This plate fixes a 1.13 kg contactor to an upright panel with three M6 screws, two of them 20 mm either side of the centre line and one on it, 100 to 110 mm higher. Measured from that line and the centre of a 35 mm rail, a plastic base sits on its front, 9.5 mm off the panel, held from behind by four 3.5 mm screws at ±22.5 and ±27 mm with heads 2.9 mm high; the base's rail foot, 33 mm wide and reaching 21 mm up and down, passes through to the panel, a nub at the base's left edge, 35.5 to 37.2 mm from the line and 1 to 8 mm above centre, reaches 2.5 mm behind the plate's front face, and a rail catch slides on the front face, with a step that goes through 21 mm below centre and must stop after 3.5 mm. Terminals are tightened to 5 N·m, the whole may be 85 mm wide and 140 mm high, and we need 200,000 a year.

The base needs a seat 9.5 mm off the panel, while the M6 screws must clamp metal that lies on it. One joggled sheet does both: 2 mm DC01, stamped in a progressive die at this volume and zinc plated against rust. The web stands 7.5 mm off the panel, which clears the 2.9 mm screw heads.

A 34 x 46 mm window passes the rail foot. Its lower edge, 24.5 mm below centre, stops the catch after 3.5 mm.

The two lower slots are open downwards, so the plate drops over screws already started. The upper slot has to run past the joggle to reach the 100 mm spacing, so it sits in a flat tongue hung from the top bar between the joggle's two legs. All three are 6.5 mm wide.

The four base screws lie 35 mm from the centre, so 5 N·m puts 5,000 / (4 x 35) = 36 N on each, or 36 / (3.5 x 2) = 5 MPa on the hole's edge.

The model, in build123d:

```python
"""Mounting plate, drawn lying on its back: x to the right from a point 7.5 mm left of the centre line (MID),
y up from the rail's centre, z forward from the panel.
"""

from build123d import *

DRAFT = 0.5
HEIGHT, LEFT, RIGHT = 127, -30, 45
MID = (LEFT + RIGHT) / 2
SHEET, JOGGLE, PLATE_BEND, PLATE_CORNER = 2, 7.5, 1.5, 4
BASE_Z = JOGGLE + SHEET
JOG_TOP, JOG_LOW, FOOT_END, FOOT_MIDDLE = 54, -38, -63, -54
TOP = FOOT_END + HEIGHT
BAR_X, EAR_X, EAR_TOP, EAR_HOLE, RELIEF_Y = (-11.5, 43.5), -15.5, 62, (-22.5, 55), 49
PANEL_HOLE = 6.5
PANEL_PITCH = 40
TOP_SLOT = (49, 55.5)
LOW_SLOT = -49
TONGUE_W, TONGUE_END, LANCE_X, LANCE_Y = 15, 43, (-2.5, 24), (42, 57.5)
SIDE_NOTCH, PILOT_D, PILOT_AT = (5, 32), 4, (-23, 21)
FOOT_WINDOW = (34, (-24.5, 21.5))
PLATE_SCREWS = [(MID + dx, y) for dx in (-22.5, 22.5) for y in (-27, 27)]
CUT = Mode.SUBTRACT
PLANES = {"x": Plane.YZ, "y": Plane.ZX, "z": Plane.XY}


def span(width, middle=0):
    return middle - width / 2, middle + width / 2


def drafted(sketch, ends, along, mode, angle):
    """Extrudes a sketch from ends[0] to ends[1]; it narrows by the draft angle on the way."""
    plane, depth = PLANES[along].offset(ends[0]), ends[1] - ends[0]
    solid = Solid.extrude(plane * sketch.face(), plane.z_dir * depth)
    sides = [f for f in solid.faces() if abs(f.normal_at().dot(plane.z_dir)) < 0.5]
    add(solid.draft(sides, plane, angle if depth > 0 else -angle) if angle else solid, mode=mode)


def pad(x, y, z, mode=Mode.ADD, along="z", r=0, angle=DRAFT):
    """A rectangular pad or pocket between three pairs of limits."""
    u, v, ends = {"x": (y, z, x), "y": (z, x, y), "z": (x, y, z)}[along]
    with BuildSketch(mode=Mode.PRIVATE) as outline:
        with Locations((sum(u) / 2, sum(v) / 2)):
            Rectangle(abs(u[1] - u[0]), abs(v[1] - v[0]))
        if r:
            fillet(outline.vertices(), r)
    drafted(outline.sketch, ends, along, mode, angle)


def folded(points, t, r, ends, along):
    """Sheet of thickness t along a centre line, with bends of inner radius r."""
    with BuildSketch(mode=Mode.PRIVATE) as section:
        with BuildLine():
            FilletPolyline(*points, radius=r + t / 2)
        trace(line_width=t)
    drafted(section.sketch, ends, along, Mode.ADD, 0)


def plate_outline(grow=0):
    """The plate seen from the front; grow moves its two feet out, as they lie in the blank."""
    top, low, middle, slots = TOP + grow, FOOT_END - grow, FOOT_MIDDLE - grow, span(PANEL_PITCH, MID)
    lance = LANCE_Y[1] + grow
    with BuildSketch(mode=Mode.PRIVATE) as outline:
        Polygon((LEFT, low), (slots[0], low), (slots[0], middle), (slots[1], middle), (slots[1], low), (RIGHT, low), (RIGHT, LANCE_Y[0]),
                (BAR_X[1], RELIEF_Y), (BAR_X[1], top), (BAR_X[0], top), (BAR_X[0], RELIEF_Y), (EAR_X, RELIEF_Y), (EAR_X, EAR_TOP), (LEFT, EAR_TOP), align=None)
        with Locations(*[(x, low) for x in slots]):
            SlotCenterToCenter(2 * (LOW_SLOT - FOOT_END), PANEL_HOLE, rotation=90, mode=CUT)
        rows = outline.vertices().group_by(Axis.Y)
        fillet([*rows[-1], *rows[0].sort_by(Axis.X)[::3]], PLATE_CORNER)
        fillet([v for v in outline.vertices() if round(v.Y, 3) in (EAR_TOP, RELIEF_Y, round(middle, 3)) and v.X < BAR_X[1] - 1], PLATE_BEND)
        fillet(outline.vertices().group_by(Axis.Y)[0].sort_by(Axis.X)[1:3], PLATE_BEND)
        with Locations((LEFT, 0), (RIGHT, 0)):
            RectangleRounded(2 * SIDE_NOTCH[0], SIDE_NOTCH[1], 1, mode=CUT)
        # A tongue with the upper slot hangs from the top bar, between the joggle's two legs
        Polygon((LANCE_X[0], LANCE_Y[0]), (LANCE_X[1], LANCE_Y[0]), (LANCE_X[1], lance), (LANCE_X[0], lance), align=None, mode=CUT)
        with Locations((MID, grow + (TONGUE_END + LANCE_Y[1] + 1) / 2)):
            RectangleRounded(TONGUE_W, LANCE_Y[1] + 1 - TONGUE_END, 1)
        with Locations((MID, grow + sum(TOP_SLOT) / 2)):
            SlotCenterToCenter(TOP_SLOT[1] - TOP_SLOT[0], PANEL_HOLE, rotation=90, mode=CUT)
        with Locations((MID, sum(FOOT_WINDOW[1]) / 2)):
            RectangleRounded(FOOT_WINDOW[0], FOOT_WINDOW[1][1] - FOOT_WINDOW[1][0], 1, mode=CUT)
        for d, places in ((PANEL_HOLE, [EAR_HOLE]), (PILOT_D, [PILOT_AT, *PLATE_SCREWS])):
            with Locations(*places):
                Circle(d / 2, mode=CUT)
    return outline.sketch


web, foot, ear = JOGGLE + SHEET / 2, SHEET / 2, (LEFT, EAR_X + 1)
with BuildPart() as plate:
    folded([(FOOT_END, foot), (JOG_LOW, foot), (JOG_LOW, web), (JOG_TOP, web), (JOG_TOP, foot), (TOP, foot)], SHEET, PLATE_BEND, (LEFT, RIGHT), "x")
    # The ear stays in the web's plane, the tongue in the top bar's
    for x, y, z in ((ear, RELIEF_Y, JOGGLE), (LANCE_X, LANCE_Y[0], 0)):
        pad(x, (y, TOP), (0, BASE_Z), CUT, angle=0)
        pad(x, (y, TOP), (z, z + SHEET), angle=0)
    extrude(plate_outline(), BASE_Z, mode=Mode.INTERSECT)

result = plate.part
```
